At each end of its stroke, the piston of a 40 mm air cylinder must land softly on this part.

The piston and rod weigh 0.40 kg and arrive at 300 mm/s. Air then holds them there with up to 754 N, or 1,257 N at 10 bar. The piston's landing face is flat between 25 and 38 mm diameter.

The part sits in a round recess in the cylinder's cap: 34 mm wide at the floor, 33.2 at the mouth, 2 mm deep. Its face must stand 1 mm out of the recess. Keep the middle clear to 24 mm for the rod and its nut.

When the air reverses, it must reach the piston's whole face at once, or the piston starts weakly. The part sees pneumatic grease and may not come loose. We use two per cylinder, so 600 a year.

The energy is small, 0.5 x 0.40 x 0.3² = 0.02 J, so a plain elastic ring is enough. The lasting load is the air's push.

I chose TPU of 90 Shore A, injection moulded, because the tapered edge and the pads then come out of the tool finished. Both sides taper for a straight pull.

The ring is 3 mm thick: 2 in the recess and 1 outside. It is 34.2 mm wide at the root, 0.2 more than the recess, and 33 at the face, so the undercut grips it without glue. A 0.3 mm chamfer at the root helps it in. The hole is 26 mm.

Six notches, 5 mm wide and 1 mm deep, divide the face into six pads. They leave 6 x 5 x 1 = 30 mm² open for the air. The pads keep about 219 mm², so 1,257 N presses them with 5.7 MPa.

The model, in CadQuery:

```python
"""Buffer. Polyurethane of 90 Shore A, dovetailed like its seat. The piston lands on six pads, and the air passes between them."""

import math
import cadquery as cq

BUFFER_D = 34
BUFFER_HOLE = 26
BUFFER_T = 3
BUFFER_SEAT = 2
BUFFER_GRIP = 0.2
BUFFER_TOP_D, BUFFER_LEAD, BUFFER_DRAFT, BUFFER_NOTCHES, BUFFER_NOTCH_W = 33, 0.3, 2, 6, 5
BUFFER_ROOT_D, BUFFER_ROOT_HOLE = BUFFER_D + BUFFER_GRIP, BUFFER_HOLE + 2 * BUFFER_T * math.tan(math.radians(BUFFER_DRAFT))

root, hole = BUFFER_ROOT_D / 2, BUFFER_HOLE / 2
buffer = (
    cq.Workplane("XZ")
    .polyline([(BUFFER_ROOT_HOLE / 2, 0), (root - BUFFER_LEAD, 0), (root, BUFFER_LEAD), (BUFFER_TOP_D / 2, BUFFER_T), (hole, BUFFER_T)])
    .close()
    .revolve(360, (0, 0), (0, 1))
)

# Notch section across the ring, narrowing towards its floor
top_w = BUFFER_NOTCH_W / 2
floor_w = top_w - (BUFFER_T - BUFFER_SEAT) * math.tan(math.radians(BUFFER_DRAFT))
notch = (
    cq.Workplane("YZ", origin=(hole - 1, 0, 0))
    .polyline([(-floor_w, BUFFER_SEAT), (floor_w, BUFFER_SEAT), (top_w, BUFFER_T), (-top_w, BUFFER_T)])
    .close()
    .extrude(root - hole + 2)
)
for i in range(BUFFER_NOTCHES):
    buffer = buffer.cut(notch.rotate((0, 0, 0), (0, 0, 1), (2 * i + 1) * 180 / BUFFER_NOTCHES))

result = buffer
```
